- Carries the post of a desk-top robot inside a low electronics tray and ties it to the pillars under the desk top.
- Datum: post axis; x to the robot's left, y to its back. The plate lies on the tray's 2 mm floor.
- Post foot: Ø120 flange, four M8 screws on a 95 mm circle at 45°, reaching 8 mm below the flange.
- Five Ø16 pillars stand on the plate at (302, 93), (86, −20), (−126, −32), (−237, 97) and (−347, −16). M6 screws come up into them from below the tray.
- An M4 earth connection at (310, −50) needs bare metal.
- Room: x ±380, y −82 to 140, except for two M4 nuts that stand on the tray's floor at (−371, 131) and (−335, 131).
- Load: 14 kg of robot, plus up to 58 Nm of tipping, forward or sideways, when someone leans on a hand.
- Indoors. The robot travels, so weight counts.
- One a year.

The plate takes the tipping moment through the foot's four screws. Along a diagonal a single M8 screw takes most of it, 95 mm from the one opposite: 58,000 / 95 = 610 N. A 10 mm plate of 6061 takes the full 8 mm of thread directly, with no nuts under the tray.

The outline is 740 x 192 mm with 15 mm corners. That leaves 23 mm from the outermost pillar centres to the edge. The pillars only need their screws to pass, so their holes are plain 6.6 mm.

Two windows of 150 x 90 mm, one each side of the post, take out 0.7 kg. They keep clear of every pillar and of the foot.

For one plate, laser cutting gives the outline and windows without tooling. The holes are then drilled and tapped in a jig. I leave the aluminium uncoated, so the M4 earth screw finds bare metal.

The model, in build123d:

```python
"""Bed plate."""

import math
from typing import NamedTuple
from build123d import *

LEAD_IN = 0.5
PITCH = {2: 0.4, 2.5: 0.45, 3: 0.5, 4: 0.7, 5: 0.8, 6: 1, 8: 1.25, 12: 1}
CLEAR = {2: 2.4, 2.5: 2.9, 3: 3.4, 4: 4.5, 5: 5.5, 6: 6.6, 8: 9}
SUNK_HEAD = 2.24  # ISO 10642, times the thread
UP = (0, 0, 1)
BED_T, BED_HALF, BED_FRONT, BED_BACK = 10, 370, -72, 120
BED_WINDOWS, BED_WINDOW = [(-235, 25), (215, 25)], (150, 90)
BED_PILLARS = [(302, 93), (86, -20), (-126, -32), (-237, 97), (-347, -16)]
FOOT_CIRCLE = 95
BED_EARTH_AT = (310, -50)


def polar(r, angle):
    return r * math.cos(math.radians(angle)), r * math.sin(math.radians(angle))


def spaced(count, start=0):
    return [start + 360 * k / count for k in range(count)]


def ring(circle, angles, z=0):
    return [(*polar(circle / 2, a), z) for a in angles]


def facing(point, way, x_dir=None):
    """The place whose z axis points along way."""
    return Plane(origin=point, z_dir=way, x_dir=x_dir).location


class Holes(NamedTuple):
    """kind: drill, tap, counterbore, countersink (d is the screw's thread), bore, seat (a bore with a lead-in) or lead-in (at a seat's other end). way points out of the metal."""

    kind: str
    d: float
    depth: float
    points: list
    way: tuple = UP
    through: bool = True
    fine: float = 0  # a tap's pitch, if it is not the coarse one

    def pitch(self):
        return self.fine or PITCH[self.d]

    def mirrored(self, axis):
        flip = lambda p: tuple(-v if k == axis else v for k, v in enumerate(p))
        return self._replace(points=[flip(p) for p in self.points], way=flip(self.way))

    def places(self, down=0):
        return [facing(p, self.way) * Pos(0, 0, -down) for p in self.points]

    def drilled(self):
        """How deep the drill's full diameter goes."""
        return self.depth + (3 * self.pitch() if self.kind == "tap" and not self.through else 0)

    def profile(self):
        r, deep = self.d / 2, -self.depth
        if self.kind in ("seat", "lead-in"):
            return [(0, 0), (r + LEAD_IN, 0), (r, -LEAD_IN), (r, deep), (0, deep)]
        if self.kind == "countersink":
            mouth, shank = SUNK_HEAD * r, CLEAR[self.d] / 2
            return [(0, 0), (mouth, 0), (shank, shank - mouth), (shank, deep), (0, deep)]
        if self.kind == "tap" and not self.through:
            core = r - self.pitch() / 2
            return [(0, 0), (r, 0), (r, deep), (core, deep), (core, -self.drilled()), (0, -self.drilled() - 0.6 * core)]
        return [(0, 0), (r, 0), (r, deep), (0, deep)]


def cut_holes(*sets):
    for holes in sets:
        cutter = Solid.revolve(Face(Wire.make_polygon([(r, 0, z) for r, z in holes.profile()])), 360, Axis.Z)
        with Locations(*holes.places()):
            add(cutter, mode=Mode.SUBTRACT)


BED_HOLES = [
    Holes("tap", 8, BED_T, ring(FOOT_CIRCLE, spaced(4, 45), BED_T)),
    Holes("tap", 4, BED_T, [(*BED_EARTH_AT, BED_T)]),
    Holes("drill", CLEAR[6], BED_T, [(*p, BED_T) for p in BED_PILLARS]),
]

with BuildPart() as bed:
    with BuildSketch():
        with Locations((0, (BED_FRONT + BED_BACK) / 2)):
            RectangleRounded(2 * BED_HALF, BED_BACK - BED_FRONT, 15)
        with Locations(*BED_WINDOWS):
            RectangleRounded(*BED_WINDOW, 15, mode=Mode.SUBTRACT)
    extrude(amount=BED_T)
    cut_holes(*BED_HOLES)

result = bed.part
```
